Three of these make the digging fork of a model excavator, so 12,000 a year.

They sit on one dowel, gauged 5.00 to 5.07 mm and 50 mm long. Two arm bars, each 10 mm wide, share it with their centres 10 mm either side of the middle. One tine runs in the 10 mm gap between the bars. The others sit outside them, flush with the dowel's ends, and must not rub.

The fork turns as one piece: the dowel slips in the bars, where the two holes are 4.92 mm at their tightest, and not in the tines, when all three are pushed together. That slip comes at 250 N mm in all at the most. No tine may break if it takes all of that alone at its tip.

The dowel passes up to 42 mm above the table, and the tips must still reach down and slide under small objects. Pupils push the fork together by hand, without glue.

Since the dowel must slip in the bars first, the tine's hole has to be the tighter one. I ream it to 4.90 mm against their 4.92. The tight land is only 3 mm long, with the rest eased to 5.1, so it can still be pushed on by hand.

The tine is a 60 mm length of pine, 10 mm deep and planed to 9.5 wide. In the gap it has 0.25 mm on each side, and the outer tines clear the bars by 0.5. The hole is 5 mm from the heel, so the tip reaches 55 mm from the dowel, 13 more than the table needs.

The last 32 mm is routed from one face, with the stick held in slanting jaws, down to 1 mm at the tip so that it slides under things. A tine caught alone may turn on the dowel before both bars slip, and is then pushed back in line. At most its tip carries 250 / 55 = 4.5 N. The worst section is about 4 mm from the tip, where the wood is 2 mm thick and sees 2.5 MPa.

The part in CadQuery (millimetres):

```python
"""Tine."""

from math import radians, tan
import cadquery as cq

STICK = 10
SIDE_PLAY = 0.5  # planed off the width of the tines, so that they swing freely
NARROW_W = STICK - SIDE_PLAY
SLIP_D = 5.1  # starts the fork dowel square
GRIP_L = 3  # the reamed land that grips the fork dowel, short enough to push on and turn by hand
TINE_GRIP_D = 4.9
LEAD_IN = 0.3  # at the mouths of dowel holes and on the ends of dowels
DRILL_POINT = 118
TINE_L, TINE_HEEL, TINE_TAPER, TINE_TIP = 60, 5, 32, 1


def drill_point(d):
    return d / 2 / tan(radians(DRILL_POINT / 2))


def grip_hole(d, width=STICK):
    """For the fork dowel: eased from both mouths, down to a short tight land in the middle."""
    ease, land, face = SLIP_D / 2, GRIP_L / 2, width / 2
    side = [(d / 2, land), (ease, land + drill_point(SLIP_D - d)), (ease, face - LEAD_IN), (ease + LEAD_IN, face), (0, face)]
    return (
        cq.Workplane("XY")
        .polyline([(r, -y) for r, y in reversed(side)] + side)
        .close()
        .revolve(360, (0, 0, 0), (0, 1, 0))
    )


tip, face = TINE_L - TINE_HEEL, STICK / 2
tine = (
    cq.Workplane("XZ")
    .polyline([(-TINE_HEEL, -face), (tip - TINE_TAPER, -face), (tip, face - TINE_TIP), (tip, face), (-TINE_HEEL, face)])
    .close()
    .extrude(NARROW_W / 2, both=True)
    .cut(grip_hole(TINE_GRIP_D, NARROW_W))
)

result = tine
```
